- Job: hold an underwater vehicle's electronics tube down in its seat, and come off upward so that the tube can be drawn out for service.
- The tube is 114 mm across; its axis is the datum. Self-adhesive rubber tape, 12 x 1.5 mm, goes between tube and clamp and should be squeezed to 1.25 mm.
- The clamp stands on two decks whose tops are 10 mm below the axis. M4 socket screws, 30 mm long, pass through it and the 12 mm decks at 70 mm either side of the axis, into 10 mm of thread underneath.
- Fairings stand 78 mm from the centre plane on both sides.
- With the vehicle upside down on deck, the 3.4 kg housing hangs on two clamps: 17 N each.
- Used in the sea, handled with wet hands; 80 needed a year.

At 17 N strength hardly counts; an even squeeze on the rubber does. The clamp is therefore a stiff arch whose ears bottom on the decks, so the bore sets the squeeze and not the crew's arm. Its radius is 57 + 1.25 = 58.25 mm.

It is milled from 6061-T6, 12 mm thick to match the tape, and hard anodised. The upper corners at the ears' ends are rounded by 1 mm. All other edges would come sharp from the mill and could cut wet hands, so they are broken by 0.5 mm before it is anodised. This leaves 11 mm of the bore's width to press on the tape, just as evenly, and opens the holes' mouths to 5.5 mm, which the 7 mm screw heads still cover. The arch wall is 4 mm. Below the tube's axis the inside runs straight down at the full width of the bore, so the clamp lifts off without springing.

The ears are 8 mm thick: with 12 mm of deck and 10 mm of thread, that uses the 30 mm screw fully. They end 76 mm from the centre, 2 mm short of the fairings. A 3.5 mm radius joins ear and arch and still leaves room for the 7 mm screw head.

The part in build123d (millimetres):

```python
"""Tube clamp. It is drawn with the tube's axis along z and y upward; DECK_Z and MAIN.z are heights in the vehicle."""

import math
from collections import namedtuple
from functools import cache
from build123d import *

SIDES = ENDS = (-1, 1)  # starboard and port; bow and stern
CLEAR = {2: 2.4, 2.2: 2.5, 2.5: 2.9, 2.9: 3.3, 3: 3.4, 4: 4.5, 5: 5.5}
PLATE_T = 12
DECK_Z = 167
DECK_TOP = DECK_Z + PLATE_T
Housing = namedtuple("Housing", "z front length outside inside seat flange_d bore bolts face_ring cap_t locks lock_thread")
MAIN = Housing(189, -146, 298, 114, 104, 106, 118, 86, 111, 98, 10, (50, 130), 7.5)  # the electronics tube; only z, the height of its axis, and its outside diameter count here
BAND_SQUEEZED = 1.25
CRADLE_T = 12
CRADLE_GUSSET = 64
CLAMP_SCREW_X = 70
CLAMP_REACH = 76
STRAP_WALL = 4
STRAP_EAR = 8
ROOT_R = 3.5
EDGE_BREAK = 0.5  # for wet hands


def flipped(corners):
    """The mirror image of a run of corners about x = 0."""
    corners = [(*c, 0, 0)[:4] for c in corners]
    return [(-c[0], c[1], c[2], corners[k - 1][3]) for k, c in enumerate(corners)][::-1]


def symmetric(half):
    left = flipped(half)
    return half + left[:-1] + [left[-1][:3]]


def facing(point, way):
    """The place of a screw's head or a hole's mouth; way points out of the work."""
    return Location(Plane(point, z_dir=way))


def holes(places, d, depth):
    with Locations(*places):
        Cylinder(d / 2, depth, align=(Align.CENTER, Align.CENTER, Align.MAX), mode=Mode.SUBTRACT)


def yoke(tube, wall, face, ear, reach, pad=None):
    """The outline of an arch over a tube and its rubber band, with two ears that stand on y = face; a pad (width, height) squares its shoulders, and gussets run from it to the ears."""
    bore = tube.outside / 2 + BAND_SQUEEZED
    with BuildSketch() as arch:
        Circle(bore + wall)
        if pad:
            Polygon(*[c[:2] for c in symmetric([(CRADLE_GUSSET, face + ear), (pad[0] / 2, pad[1])])], align=None)
        with Locations((0, face + ear / 2)):
            Rectangle(2 * reach, ear)
        Circle(bore, mode=Mode.SUBTRACT)
        Rectangle(2 * bore, 2 * bore, align=(Align.CENTER, Align.MAX), mode=Mode.SUBTRACT)
        with Locations((0, face)):
            Rectangle(3 * reach, 2 * reach, align=(Align.CENTER, Align.MAX), mode=Mode.SUBTRACT)
        roots = [v for v in arch.vertices() if pad or abs(v.Y - face - ear) < 0.01]
        fillet([v for v in roots if abs(math.hypot(v.X, v.Y) - bore - wall) < 0.01 or abs(abs(v.X) - CRADLE_GUSSET) < 0.01], ROOT_R)
        fillet([v for v in arch.vertices() if abs(v.Y - face - ear) < 0.01 and abs(v.X) > reach - 0.01], 1)
    return arch.sketch


def ear_holes(x, y, way=-1):
    return [facing((side * x, y, CRADLE_T / 2), (0, way, 0)) for side in SIDES]


CLAMP_FACE = DECK_TOP - MAIN.z


@cache
def make_tube_clamp():
    with BuildPart() as clamp:
        extrude(yoke(MAIN, STRAP_WALL, CLAMP_FACE, STRAP_EAR, CLAMP_REACH), CRADLE_T)
        # The edges of both flat sides and the corners of the ears' feet; the other edges along z are smooth
        chamfer([e for e in clamp.edges() if abs(e.center().Z - CRADLE_T / 2) > 0.01 or abs(e.center().Y - CLAMP_FACE) < 0.01], EDGE_BREAK)
        holes(ear_holes(CLAMP_SCREW_X, CLAMP_FACE), CLEAR[4], STRAP_EAR)
        chamfer([e for e in clamp.edges().filter_by(GeomType.CIRCLE) if abs(e.radius - CLEAR[4] / 2) < 0.005], EDGE_BREAK)
    return clamp.part


result = make_tube_clamp()
```
